Tray behind a moving beam, on which a drag chain rolls and beside which cables lie.

- Datum: x from the beam's middle, y back from the mounting faces, z up from the surface on which the chain runs.
- Mounting: two blocks at the beam's ends, faces at y = 0, clearance holes for M5 at x = ±429 and ±465, z = 13.5. The threads are in the beam, 12 mm in from these faces. The blocks' tops are at z = 23. Screw heads below reach up to z = −8 and must stay free.
- Chain: links 42 wide, centred at y = 30. Its fixed end, 54 wide, takes two M4 screws from below at x = 27.5, y = 9 and 51. The loop reaches x = −516.
- Two cables, 6 and 5 mm, lie behind the chain along the whole length. More cables arrive from x = 490.
- Room behind: to y = 95.
- Load: about 12 N of chain and cables, shaken at up to 20 m/s².
- 200 a year.

Support comes only at the ends, 894 mm apart, so the tray must carry itself. A flat strip 72 mm wide and 1.5 mm thick would sag about 40 mm under itself and the cables. Folding up both long edges raises its stiffness some two hundred times, and the sag falls to about 0.2 mm. Steel sheet, cut by laser and folded twice, is enough.

The front wall is 23 mm high, level with the tops of the mounting blocks, and takes the four M5 screws. The rear wall is only 10 mm high, which is enough to keep 6 mm cables from rolling off at the back. Toward the chain, ties hold them. Shaken at 20 m/s², twice their own weight, loose cables would slide onto the floor that the chain has left, and it would roll over them. So the floor has six 4 mm holes at y = 57, every 100 mm from x = −500 to x = 0, for 2.5 mm ties round the cables and the rear wall. The ties' heads sit behind that wall, away from the chain.

The tray is 72 mm wide. The chain's end bracket leaves 13.5 mm behind it, where the two cables lie side by side. The underside is at z = −1.5, clear of the screw heads below.

Its 1,010 mm length runs from x = −520, beyond the chain's loop, to x = 490, where the other cables arrive.

CAD program (CadQuery, mm):

```python
"""Chain trough, drawn where it stands in the machine: the brief's datum is at x = -40, y = 473, z = 1067."""

import cadquery as cq

T = 1.5  # sheet thickness, and its inner bend radius
CLEAR = {3: 3.4, 4: 4.5, 5: 5.5, 6: 6.6, 8: 9}
SHOULDER_Z = 970
LEFT, RIGHT = -1, 1
BAY = {LEFT: -510, RIGHT: 430}
MID_X = (BAY[LEFT] + BAY[RIGHT]) / 2
MODULE_W = 45
MODULE_H = 52
MOUNT_W = 26
CARRIAGE_T = 8
CARRIAGE_Z = MODULE_H + 1 + CARRIAGE_T
SPAN = 1014
FOOT_T = 6
BEAM_Y, HEAD_X = 435, 160  # the beam's middle in y, and the place in x of the head that tows the chain
RISER_T = 8
RISER_Z = SHOULDER_Z + FOOT_T + CARRIAGE_Z
BEAM_Z, BEAM_BACK = RISER_Z + RISER_T + MODULE_W / 2, BEAM_Y + MODULE_H / 2
CLEAT_T = 12
CLEAT_X = 60
CLEAT_HOLES = 36
TROUGH_X, TROUGH_W, TROUGH_Z, TROUGH_WALLS = (-560, 450), 72, 1067, (23, 10)
TROUGH_Y = BEAM_BACK + CLEAT_T
CHAIN_END = (25, 54)
CHAIN_HOLES = 42
X_CHAIN_Y = TROUGH_Y + 30
X_CHAIN_ENDS = (MID_X + 40, HEAD_X - 35)
TIE_HOLE, TIE_Y, TIE_X = 4, TROUGH_Y + 57, [MID_X - 100 * k for k in range(6)]  # ties round the cables and the rear wall, where the chain rolls


def about(size, middle=0):
    return (middle - size / 2, middle + size / 2)


CLEAT_SPAN = SPAN - 2 * CLEAT_X
X_CHAIN_SCREWS = [[(x - CHAIN_END[0] / 2, y) for y in about(CHAIN_HOLES, X_CHAIN_Y)] for x in X_CHAIN_ENDS]

front, back, z = TROUGH_Y, TROUGH_Y + TROUGH_W, TROUGH_Z - T

# the bent sheet: inner bends first, then the outer ones
trough = (
    cq.Workplane("YZ", origin=(TROUGH_X[0], 0, 0))
    .polyline([
        (front, TROUGH_Z + TROUGH_WALLS[0]),
        (front, z),
        (back, z),
        (back, TROUGH_Z + TROUGH_WALLS[1]),
        (back - T, TROUGH_Z + TROUGH_WALLS[1]),
        (back - T, TROUGH_Z),
        (front + T, TROUGH_Z),
        (front + T, TROUGH_Z + TROUGH_WALLS[0]),
    ])
    .close()
    .extrude(TROUGH_X[1] - TROUGH_X[0])
    .edges("|X").filter(lambda e: abs(e.Center().z - TROUGH_Z) < T / 2).fillet(T)
    .edges("|X").filter(lambda e: abs(e.Center().z - z) < T / 2).fillet(2 * T)
)

# screws to the cleats, through the front wall
cleat_holes = (
    cq.Workplane("XZ", origin=(0, front, 0))
    .pushPoints([(x, BEAM_Z + MOUNT_W / 2) for cleat in about(CLEAT_SPAN, MID_X) for x in about(CLEAT_HOLES, cleat)])
    .circle(CLEAR[5] / 2)
    .extrude(-T)
)

# chain screws and ties, through the floor
floor = cq.Workplane("XY", origin=(0, 0, z))
chain_holes = floor.pushPoints(X_CHAIN_SCREWS[0]).circle(CLEAR[4] / 2).extrude(T)
tie_holes = floor.pushPoints([(x, TIE_Y) for x in TIE_X]).circle(TIE_HOLE / 2).extrude(T)

result = trough.cut(cleat_holes).cut(chain_holes).cut(tie_holes)
```
